A 0.5 mm braided line pulls the soft shell of a small rolling robot through a 1.2 mm wire bail, and this part joins the two so that the line can be taken off the shell by hand and put back without untying its knot. The bail has a notch whose hollow is 1.4 mm in radius; with the winch fully hauled in, 27 mm remains from the notch to the guide where the line enters the core, and the knot needs part of that. The pull is 4 N in use and 24 N when the winch stalls, it falls slack at times, and 20 are needed a year.

Hand removal without loose pieces suggests a clip. This one is a single 1 mm spring wire with three half turns, of 2.7, 2.15 and 1.6 mm radius, one inside the other. The large turn hooks over the bail and the line is tied to the opposite one.

The free leg lies 0.1 mm from its neighbour, so a 1.2 mm bail cannot slip out when the line is slack. To unhook it, the legs are sprung apart.

One leg carries the pull, 2.7 mm off its line: 24 × 2.7 / 0.098 = 660 MPa at stall, which spring-hard stainless bears. At 4 N it is 110 MPa.

The turns' centres of wire are 17 mm apart end to end. That leaves about 11 mm for the knot before the clip meets the guide. After bending it is tumbled, which eases the cut ends near the braid.

CAD program (CadQuery, mm):

```python
"""End link. A wire clip. It hangs on the bail at the origin, and the line is tied to its far end."""

import cadquery as cq

LINK_D = 1
LINK_L = 17  # between the wire's centres at the two ends
LINK_RADII = (2.7, 2.15, 1.6)  # three half turns, one inside the other
LINK_LEGS = (9.5, LINK_L - LINK_RADII[0] - LINK_RADII[1], 9.5, 6)


def wire_form(path, diameter):
    start = path.startPoint().toTuple()
    return cq.Workplane("YZ", origin=start).circle(diameter / 2).sweep(path)


LINK_START = (LINK_RADII[0] + LINK_LEGS[0], LINK_RADII[0])

path = cq.Workplane("XY").moveTo(*LINK_START).hLine(-LINK_LEGS[0])
side = 1
for radius, length in zip(LINK_RADII, LINK_LEGS[1:]):
    path = path.tangentArcPoint((0, -2 * radius * side)).hLine(side * length)
    side = -side

result = wire_form(path.wire().val(), LINK_D)
```
